Please design the upright member of a wall bracket that stores three spare high-voltage fuses. It joins three steel hooks permanently to the wall fixings.

Take the wall plane and the upper fixing's centre as datum.

- Fixings: two M6 screws with 12 mm washers, at 0 and 390 mm down.
- Hooks: each has a flat back 30 mm wide and 34 mm long, in 2 mm steel. Their tops are 45, 168 and 291 mm down, and their backs lie 8 mm out from the wall.
- Load: each hook carries 60 N at proof, acting up to 54 mm from the wall.
- Wall: plaster, uneven by up to 3 mm between the screws. The member must not rock, and its back must tolerate marks from joining the hooks.
- Room: 105 mm beyond each fixing.

It lives in an unheated indoor switch room, where hands pass close to it. We need 3,000 a year.

The wall decides the shape. A flat strip would rock on uneven plaster, so only two short seats touch it. Each is joggled back 4 mm, and the rest of the 4 mm strip stands clear, with its front 8 mm out where the hooks need it.

The material is S235, 30 × 4 mm, flush with the hooks. Three proof loads give at most 180 N × 48 mm / 80 mm³ = 108 MPa. A 3 mm strip would also hold; 4 mm gives a heavier backing for welding on the 2 mm hooks.

Each seat has an 18 mm flat for the washer and a 7 mm hole. The joggles end 18 mm from the hole centres, well clear of the hook backs.

At 3,000 a year the blank is laser cut. One bottoming die forms both seats, with 45° ramps and 4 mm inside radii, and the holes are pierced afterwards to hold the 390 mm pitch. The bar is 530 mm long and symmetric end for end, so it cannot be welded upside down. Its corners are rounded to 4 mm for hands.

CAD program (build123d, mm):

```python
"""Wall bar. Origin on the wall, midway between the holes."""

from math import radians, tan
from build123d import *

LENGTH = 530
BAR_W = 30
BAR_T = 4
BAR_CORNER_R = 4
HOLE_D = 7  # ISO 273 coarse clearance for M6 wall screws
HOLE_PITCH = 390
SEAT_FLAT = 18  # takes an ISO 7089 M6 washer
SEAT_OFFSET = 4
JOGGLE_R = 4  # inside
JOGGLE_ANGLE = 45


def bar_line(length=LENGTH):
    """Middle of the bar's thickness from end to end, with the wall at x = 0."""
    seat_x, span_x = -BAR_T / 2, -BAR_T / 2 - SEAT_OFFSET
    radius = JOGGLE_R + BAR_T / 2
    inner = SEAT_FLAT / 2 + radius * tan(radians(JOGGLE_ANGLE / 2))
    outer = inner + SEAT_OFFSET / tan(radians(JOGGLE_ANGLE))
    joggle = [(span_x, -outer), (seat_x, -inner), (seat_x, inner), (span_x, outer)]
    corners = [(x, z + side * HOLE_PITCH / 2) for side in (-1, 1) for x, z in joggle]
    with BuildLine() as line:
        FilletPolyline((span_x, -length / 2), *corners, (span_x, length / 2), radius=radius)
    return line.wire()


with BuildPart() as bar:
    with BuildSketch(Plane.XY.offset(-LENGTH / 2)):
        with Locations((-SEAT_OFFSET - BAR_T / 2, 0)):
            Rectangle(BAR_T, BAR_W)
    sweep(path=Plane.XZ * bar_line())
    corners = bar.edges().filter_by(Axis.X).group_by(Axis.Z)
    fillet(corners[0] + corners[-1], BAR_CORNER_R)
    with BuildSketch(Plane.YZ):
        with GridLocations(0, HOLE_PITCH, 1, 2):
            Circle(HOLE_D / 2)
    extrude(amount=-BAR_T, mode=Mode.SUBTRACT)

result = bar.part
```
